Please design the open-topped housing for the motor electronics of a powered leg's test stand. It sits on a wooden shelf, 168 x 200 mm, indoors. We build two a year.

Datum: the middle of the housing's underside, x along the shelf's short side. The circuit board is 96 x 136 x 1.6 mm, with its underside at z = 10 and M3 holes at x = ±43, y = -63, 0 and 63. The shelf has pilot holes for 3.5 mm screws at x = 35, y = ±45. A relay hangs inside the +x wall from an M4 screw at y = 20, z = 73. It is 28 mm square, and its tab reaches z = 80.

Cables come in over the rim and get tugged; allow 50 N sideways there. The board carries 26 A and needs air. Loose screws must not fall in from the sides.

I print it in ABS, standing on its floor, so the walls rise without support. For two a year that needs no tooling.

The outside is 116 x 158 x 96 mm with 3 mm walls and floor. That leaves 7 to 8 mm round the board for fingers and cables, and covers the relay's tab at 80 mm.

Six 9 mm pillars hold the board at 10 mm. Each has a 4 mm hole, 6.5 mm deep, for a melted-in M3 insert, with 2.5 mm of plastic round it.

Five upright slots in each of the two end walls let air through. They are 3 mm wide, so an M3 screw's head can't pass, and their narrow round tops print cleanly.

The worst tug is toward +x, where the shelf screws lie only 23 mm from the tipping edge: 50 x 96 / 23 = 209 N, or 104 N a screw. The floor has plain 4 mm holes for them.

The part in build123d (millimetres):

```python
"""Bin."""

import math
from build123d import *

UP = (Align.CENTER, Align.CENTER, Align.MIN)
X = Vector(1, 0, 0)
Z = Vector(0, 0, 1)
SIDES = (-1, 1)
BIN_L = 116
BIN_W = 158
BIN_H = 96
BIN_WALL = 3
VENT_W, VENT_H, VENT_PITCH, VENT_Z = 3, 52, 14, 50
RELAY_Y = 20
RELAY_Z = 50
RELAY_TAB = 23
BIN_SCREWS = [(35, s * 45) for s in SIDES]
PCB_Z = 10
PCB_HOLES = [(i * 43, j * 63) for i in SIDES for j in (-1, 0, 1)]


def frame(at, z, x=None):
    """A place whose z points along z."""
    return Location(Plane(Vector(at), x_dir=x, z_dir=z))


def hole(at, along, d, depth, tip=False, lead=0.0):
    """A hole from at. tip: it ends in a drill's 118 degree point; lead: the chamfer at its mouth."""
    with Locations(frame(at, along)):
        Cylinder(d / 2, depth, align=UP, mode=Mode.SUBTRACT)
        if lead:
            Cone(d / 2 + lead, d / 2, lead, align=UP, mode=Mode.SUBTRACT)
        if tip:
            with Locations((0, 0, depth)):
                Cone(d / 2, 0, d / 2 / math.tan(math.radians(59)), align=UP, mode=Mode.SUBTRACT)


def rod(at, along, d, length):
    with Locations(frame(at, along)):
        Cylinder(d / 2, length, align=UP)


def rounded(length, width, radius, z=0.0):
    with BuildSketch(Plane.XY.offset(z)) as sketch:
        RectangleRounded(length, width, radius)
    return sketch.sketch


with BuildPart() as part:
    extrude(rounded(BIN_L, BIN_W, 4), BIN_H)
    extrude(rounded(BIN_L - 2 * BIN_WALL, BIN_W - 2 * BIN_WALL, 1.5, BIN_WALL), BIN_H, mode=Mode.SUBTRACT)
    with BuildSketch(Plane.XZ):
        with Locations((0, VENT_Z)):
            with GridLocations(VENT_PITCH, 0, 5, 1):
                SlotOverall(VENT_H, VENT_W, rotation=90)
    extrude(amount=BIN_W, both=True, mode=Mode.SUBTRACT)
    for x, y in PCB_HOLES:
        rod((x, y, 0), Z, 9, PCB_Z)
        hole((x, y, PCB_Z), -Z, 4, 6.5)
    for x, y in BIN_SCREWS:
        hole((x, y, 0), Z, 4, BIN_WALL)
    hole((BIN_L / 2, RELAY_Y, RELAY_Z + RELAY_TAB), -X, 4.5, BIN_WALL)

result = part.part
```
